- Carries a spray nozzle below a drone's motor and leads the hose down to it.
- Datum: the upper end, where the rod meets the floor of its rubber holder.
- Holder: a stretched bore grips a round 16 mm rod over its top 25 mm. Two pips, just under 4 mm wide, point inward from opposite sides at 12 mm down.
- Nozzle: clamps round 16 mm over the last 10 mm; its seat is 158 mm down.
- Hose: 6 mm outside. It comes slanting from the arm's side, in the plane of the pips, must enter between 30 and 60 mm down, and runs inside to the nozzle.
- Knocks: allow 50 N sideways at the lower end.
- Wet with farm chemicals; light weight matters.
- 12,000 a year are needed.

A tube does both jobs here: it holds the nozzle and shields the hose. I saw it from 16 x 1 mm aluminium 7075-T6, 158 mm long, and anodise it. The 14 mm bore leaves plenty of room for the 6 mm hose.

The hose enters through a slot 7 mm wide and 24 mm long, milled in one wall only and centred 46 mm down. Its length lets the hose come in at a slant without kinking. It starts 9 mm below the holder's mouth, so the rubber grips a whole tube.

The slot is the weak section. A 50 N knock, 124 mm below its upper end, gives 6.2 N m and about 60 MPa there, far below yield.

A 4 mm hole drilled through both walls, 12 mm from the top, takes the holder's pips. They keep the rod from dropping out and its slot in line with the arm.

CAD program (CadQuery, mm):

```python
"""Nozzle rod."""

import cadquery as cq

ROD_D, ROD_WALL, ROD_L, ROD_SLOT = 16, 1, 158, (7, 24, 46)
ROD_CATCH = (4, 12)

width, length, at = ROD_SLOT
rod = cq.Workplane("XY").circle(ROD_D / 2).circle(ROD_D / 2 - ROD_WALL).extrude(-ROD_L)

# the hose goes in here
slot = cq.Workplane("YZ").center(0, -at).slot2D(length, width, 90).extrude(-ROD_D)
catch = cq.Workplane("YZ").center(0, -ROD_CATCH[1]).circle(ROD_CATCH[0] / 2).extrude(ROD_D, both=True)

result = rod.cut(slot).cut(catch)
```
